- Shaft for the rocking pallet that sets the pace of a toy's clockwork.
- Datum: middle of the frame. Plate inner faces at ±6.5 mm, plates 0.5 mm thick, holes 1.6 mm.
- Pallet: 1.5 mm thick, 2.32 mm bore, pressed on from the minus side. Its middle must stand at +1.1 mm, opposite a thin star wheel.
- It rocks ±8°, up to about 120 times a second, and must turn easily.
- The plate on the minus side is lowered by hand over the ends of five shafts and a pillar. The neighbours in that order end at 9.4 and 8.2 mm from the middle.
- Greased once, for life.
- 50,000 a year; the pallet must not creep along the shaft or turn on it.

Easy rocking asks for thin pivots: 1.5 mm in the 1.6 mm holes. Their shoulders stand at ±6.4 mm, so the shaft floats 0.1 mm each way between the plates.

The pallet's place is fixed by a collar, not by the worker's eye. The collar is 3.6 mm across and 0.8 mm thick, with its face at +1.85 mm. A 1.5 mm pallet pressed against it is centred at +1.1 mm. The seat is 2.4 mm and knurled, so the pallet cannot turn on it. The rest of the shaft is 2.2 mm, slim enough for the pallet's 2.32 mm bore to pass.

Both ends reach 8.8 mm, between the neighbours at 9.4 and 8.2 mm. The plate therefore meets this shaft in its turn, and 0.5 mm points help it find the hole.

Heading suits the shape: from 2.2 mm wire, the pivots are extruded and the collar is upset, with hardly any waste.

CAD program (CadQuery, mm):

```python
"""Spindle. The pallet's shaft."""

import cadquery as cq

WHEEL_T = 0.6  # stamped wheels
PIVOT_D, BODY_D, SEAT_D = 1.5, 2.2, 2.4  # steps of the headed shafts; a seat is knurled
PLAY = 0.1  # a shaft in its hole; each side of a tab in its slot
CHAMFER, POINT = 0.3, 0.5  # lead-ins; the pointed ends of shafts, which find their holes
PALLET_T = 1.5
FRAME_IN = 6.5  # half the room between the plates
THRUST_X = FRAME_IN - PLAY  # where the shoulders of the shafts stand
SPINDLE_END = 8.8
ESCAPE_PINION_X = 1.4
STOP_D = 3.6
STOP_L = 0.8


def stepped(start, steps):
    """Half section (r, z) of a headed shaft from start. A step is (diameter, where it ends); both ends are pointed."""
    side = []
    for d, end in steps:
        side += [(d / 2, start), (d / 2, end)]
        start = end
    (first, low), (last, high) = side[0], side[-1]
    return [(0, low), (first - POINT, low), (first, low + POINT), *side[1:-1], (last, high - POINT), (last - POINT, high), (0, high)]


PALLET_X = ESCAPE_PINION_X - (WHEEL_T + PALLET_T) / 2  # in the middle of the star wheel


def spindle_outline():
    stop = PALLET_X + PALLET_T
    return stepped(-SPINDLE_END, [(PIVOT_D, -THRUST_X), (BODY_D, PALLET_X - CHAMFER), (SEAT_D, stop), (STOP_D, stop + STOP_L), (BODY_D, THRUST_X), (PIVOT_D, SPINDLE_END)])


outline = spindle_outline()

result = cq.Workplane("XZ").polyline(outline).close().revolve(360, (0, 0, 0), (0, 1, 0))
```
